A small gear motor swings a pushing finger through a coupling. The shaft between them must carry the finger and keep the push away from the motor. Positions run along the shaft from the finger's middle, positive away from the motor.

1. Finger: 10 mm thick, 6 mm bore, fixed by a 2 mm spring pin across its middle.
2. Two plain bushes, 6 mm bore, with their middles at ±9.5 mm. The outer faces of their 12 mm flanges lie at ±12.5 mm.
3. Coupling hub: 6 mm bore, from -22 to -15 mm, held by a set screw. It can't bear thrust.
4. The push is 70 N along the shaft, always away from the motor, and acts up to 79 mm from its axis.
5. The shaft goes in from the motor's side, through both bushes and the finger.
6. It swings 90° at 0.3 N m, unlubricated.

Two thousand are needed each year.

Since the push always points away from the motor, one collar is enough. It is 10 mm across and 2 mm thick, and bears on the flange of the bush nearer the motor with 0.05 mm of play. The coupling sees no thrust. The collar sits on the motor's side, so the rest of the shaft still slides in through bushes and finger.

The journal is 5.96 mm in the 6 mm bores. The offset push, 70 N × 79 mm = 5.5 N m, becomes 291 N at each bush. Taken at the finger's middle, that bends the shaft with 291 N × 9.5 mm = 2.8 N m, or about 142 MPa across the 2 mm pin hole. The hole runs square to the finger, so it lies on the neutral axis and costs little strength.

It is turned from stainless 303, which cuts freely and runs dry without rusting. From -21.5 to 12.5 mm it is 34 mm long, with a 0.5 mm chamfer at each end to enter the bushes and the coupling. The cross hole is drilled in a jig.

The part in CadQuery (millimetres):

```python
"""Finger shaft. z = 0 is the finger's middle, and +z points away from the motor; the collar passes the finger's push to the bush nearer the motor."""

import cadquery as cq

PIVOT_D, PIVOT_COLLAR, BUSH = 6, (10, 2), (6, 8, 6, 12, 1)  # bush: bore, outside, length, flange, flange thickness
BLOCK_HALF = 11.5
OLDHAM_Z = (-34, -15)
OLDHAM_HUB = 7


def turned(*profile):
    """Revolves (diameter, z) corners about Z."""
    return cq.Workplane("XZ").polyline([(d / 2, z) for d, z in profile]).close().revolve(360, (0, 0, 0), (0, 1, 0))


PIVOT_END, PIVOT_JOURNAL = BLOCK_HALF + BUSH[4], PIVOT_D - 0.04
PIVOT_START, PIVOT_SHOULDER = OLDHAM_Z[1] - OLDHAM_HUB + 0.5, -PIVOT_END - 0.05
PIVOT_PROFILE = [(PIVOT_JOURNAL - 1, PIVOT_START), (PIVOT_JOURNAL, PIVOT_START + 0.5), (PIVOT_JOURNAL, PIVOT_SHOULDER - PIVOT_COLLAR[1]), (PIVOT_COLLAR[0], PIVOT_SHOULDER - PIVOT_COLLAR[1]),
                 (PIVOT_COLLAR[0], PIVOT_SHOULDER), (PIVOT_JOURNAL, PIVOT_SHOULDER), (PIVOT_JOURNAL, PIVOT_END - 0.5), (PIVOT_JOURNAL - 1, PIVOT_END)]
PIVOT_HOLE = cq.Workplane("YZ").circle(2 / 2).extrude(PIVOT_D / 2, both=True)

result = turned((0, PIVOT_START), *PIVOT_PROFILE, (0, PIVOT_END)).cut(PIVOT_HOLE)
```
